The right end of a rack cover needs a closed cap that a hand can grip and that stops the cover on the chassis ear, with up to 50 N. Distances in mm: x from the rack's centre, z from the ear.

It sits on a frame ledge at z 15.5, held by 2.9 screws at (227.5, ±9.5) and (232.5, ±24). The second pair has sockets 5.95 wide and 0.5 deep. At (227.5, 9.5) an earth tab raises the seat to z 16.1. The face sheet ends at x 222.5, z 16.5, rising to 24.5 at x 211.5; hide that end. The drive bay's edge is at x 218, z 10. Keep clear of M6 heads, 12 wide, at (232.5, ±22.2), and of spring clips at (233.5, ±9.5), which reach down to z 1 and open 6 to each side in y.

A label, 16.9 × 10.9 × 0.5, goes at (230.8, 35.8). Stay within x 241.3 and y ±44. V-0 plastic, straight-opening mould, 20,000 a year.

Only 22 mm of length is needed to cover the end of the face by about 2.5 mm and reach the rack's outline. The cap is a moulded PC-ABS V0 box, 86 mm high and 26.5 mm deep, with 2 mm walls that lean 3° for a grained finish.

It stands on the ear at its top and bottom corners. There, inner walls of 1.2 mm close each leg to a box, so the short skirt is stiff where it is gripped and where it stops. These walls start at y ±30.5, which leaves 2.3 mm to the M6 heads. Between the legs the end wall is notched 4 mm high for the same heads, and toward the bay the skirt stops at z 10.5.

Four 5.8 mm bosses take the screws, each with a rib to the end wall. The outer two enter the sockets and place the cap; the one over the earth tab is shorter by the tab's thickness. The label's recess is 0.5 mm deep and runs out at the corner.

The part in FreeCAD (millimetres):

```python
"""Right cap."""

import FreeCAD as App
import Part
from FreeCAD import Vector
from math import radians, tan

WIDTH, HEIGHT = 482, 86  # within a rack 19 2U panel, 482.6 x 88.1
WALL = 2
SIDE_DRAFT = 3  # grained outer walls
RIB_DRAFT = 0.5
RIB = 1.2
PLAY = 0.15  # a side, between mouldings
SHEET_PLAY = 0.5  # round the pressed skin
BODY_X = 7.5  # middle of frame, skin and mesh; their sizes count from here
KNEE, END = (204, 24.5), (215, 16.5)
BODY_HALF = END[0]
SKIN_T = 0.61
LEDGE_Z = 13
LEDGE_T = 2.5
TAB_R = 1.5
BOSS_D = 5.8
BOSS_FLOOR = 1.5
PILOT_D = 2.3
SOCKET_H = 0.5  # the bosses of the plain screws stand in sockets of the ledges and place the caps
PLAIN_SCREWS = [(232.5, side * 24) for side in (-1, 1)]  # hold a cap, but no clip
CAP_Z, CAP_EDGE_R, CAP_CORNER_R = 26.5, 0.6, 1.8
RIGHT_CAP_L = 22
STEP_Z = 10.5
RIGHT_LEG_L = 14
NOTCH_W, NOTCH_Z = 60, 4  # in the end wall
LEG_Y = 30.5  # legs and notches clear M6 pan heads in the middle holes of each U of rack 19, 465.1 by 44.45 apart
TAG_L, TAG_W, TAG_T, TAG_R, TAG_AT = 17.5, 11.5, 0.5, 1.2, (230.8, 35.8)  # its recess runs out at the corner of the cap
RIGHT_CLIP_X, RIGHT_CLIP_Y = 233.5, 9.5
CLIP_REACH = 6
RIGHT = WIDTH / 2
LEDGE_TOP = LEDGE_Z + LEDGE_T
CLIP_SCREWS = [(RIGHT_CLIP_X - CLIP_REACH, side * RIGHT_CLIP_Y) for side in (-1, 1)]
CAP_SCREWS = CLIP_SCREWS + PLAIN_SCREWS
EARTH_SCREW = CLIP_SCREWS[-1]


def slope(degrees):
    return tan(radians(degrees))


def block(x0, x1, width, z0, z1, draft, y=0):
    """A block of these sizes at z0 that narrows toward z1."""
    shrink = abs(z1 - z0) * slope(draft)
    low, high = (0, shrink) if z0 < z1 else (shrink, 0)
    half = width / 2
    wedge = Part.makeWedge(
        x0 + low, min(z0, z1), low - half, high - half, x0 + high,
        x1 - low, max(z0, z1), half - low, half - high, x1 - high,
    )
    wedge.rotate(Vector(0, 0, 0), Vector(1, 0, 0), 90)  # a wedge narrows along y
    wedge.translate(Vector(0, y, 0))
    return wedge


def pin(at, d, z0, z1, draft):
    """A round pin of diameter d at z0 that widens toward z1."""
    length = abs(z1 - z0)
    return Part.makeCone(
        d / 2, d / 2 + length * slope(draft), length, Vector(*at, z0), Vector(0, 0, z1 - z0)
    )


def under_face():
    """All that lies under the line of the face at its right end, raised by the play round the skin. Past its end the line runs level, on the ledges."""
    level = LEDGE_TOP + SKIN_T
    foot = (END[0] + (END[1] - level) * (END[0] - KNEE[0]) / (KNEE[1] - END[1]), level)
    outline = [(KNEE[0], -HEIGHT / 4), KNEE, foot, (RIGHT, level), (RIGHT, -HEIGHT / 4)]
    points = [Vector(BODY_X + x, -HEIGHT, SHEET_PLAY + z) for x, z in outline]
    body = Part.Face(Part.makePolygon(points + points[:1])).extrude(Vector(0, 2 * HEIGHT, 0))
    middle = Vector(BODY_X + foot[0], 0, SHEET_PLAY + level)
    bend = min(body.Edges, key=lambda edge: edge.CenterOfMass.distanceToPoint(middle))
    return body.makeFillet(TAB_R, [bend])


def pilot(at, z, length):
    """Cored hole for a screw, in a boss whose end lies at z."""
    return pin(at, PILOT_D, z + length, z, RIB_DRAFT)


def cap_body(x0, x1, inset=0):
    """The outside of a cap, or with an inset the room in it."""
    body = block(x0 + inset, x1 - inset, HEIGHT - 2 * inset, 0, CAP_Z - inset, SIDE_DRAFT)
    corners = [edge for edge in body.Edges if edge.BoundBox.ZLength > 1]
    body = body.makeFillet(CAP_CORNER_R - inset / 2, corners)
    top = max(body.Faces, key=lambda face: face.CenterOfMass.z)
    return body.makeFillet(CAP_EDGE_R, top.Edges)


def cap_room(x0, x1):
    """The room in a cap, round its screw bosses, each of which a rib ties to a wall."""
    room = cap_body(x0, x1, WALL)
    for x, y in CAP_SCREWS:
        seat = LEDGE_TOP + SKIN_T * ((x, y) == EARTH_SCREW)
        end = seat - SOCKET_H * ((x, y) in PLAIN_SCREWS)
        room = (
            room.cut(pin((x, y), BOSS_D, end, CAP_Z, RIB_DRAFT))
            .cut(block(x, RIGHT, RIB, CAP_Z, seat, RIB_DRAFT, y))
            .fuse(pilot((x, y), end, CAP_Z - BOSS_FLOOR - end))
        )
    return room


def right_cap_room():
    """The room in the cap, with its skirt cut back for the chassis, for the end of frame and skin, and for the rack screws."""
    leg_x, reach = RIGHT - RIGHT_LEG_L, HEIGHT / 2 - LEG_Y
    frame_x = BODY_X + BODY_HALF + SHEET_PLAY + 2 * PLAY
    grow = CAP_Z * slope(RIB_DRAFT)  # the inner walls are thickest at the top
    room = cap_room(RIGHT - RIGHT_CAP_L, RIGHT)
    for side in (-1, 1):  # inner walls close each leg to a box
        room = room.cut(
            block(leg_x - grow, leg_x + RIB + grow, reach + 2 * grow, CAP_Z, 0, RIB_DRAFT, side * (LEG_Y + reach / 2))
        ).cut(
            block(leg_x - grow, RIGHT + grow, RIB + 2 * grow, CAP_Z, 0, RIB_DRAFT, side * (LEG_Y + RIB / 2))
        )
    return (
        room.fuse(block(0, frame_x, 2 * HEIGHT, 0, CAP_Z, RIB_DRAFT).common(under_face()))
        .fuse(block(0, leg_x, 2 * HEIGHT, 0, STEP_Z, RIB_DRAFT))
        .fuse(block(RIGHT - 2 * WALL, RIGHT + 2 * WALL, NOTCH_W, 0, NOTCH_Z, SIDE_DRAFT))
        .removeSplitter()
    )


def tag_recess():
    """The recess for the tag, with round corners, that narrows toward its floor."""
    x, y = TAG_AT
    x0, y0 = x - TAG_L / 2, y - TAG_W / 2
    core = Part.makePlane(
        RIGHT + WALL - x0 - 2 * TAG_R, 2 * TAG_W - 2 * TAG_R, Vector(x0 + TAG_R, y0 + TAG_R, CAP_Z)
    )
    mouth = core.makeOffset2D(TAG_R).Wires[0]
    floor = core.makeOffset2D(TAG_R - TAG_T * slope(SIDE_DRAFT)).Wires[0]
    floor.translate(Vector(0, 0, -TAG_T))
    return Part.makeLoft([mouth, floor], True, True)


result = (
    cap_body(RIGHT - RIGHT_CAP_L, RIGHT)
    .cut(right_cap_room())
    .cut(tag_recess())
    .removeSplitter()
)
Part.show(result)
```
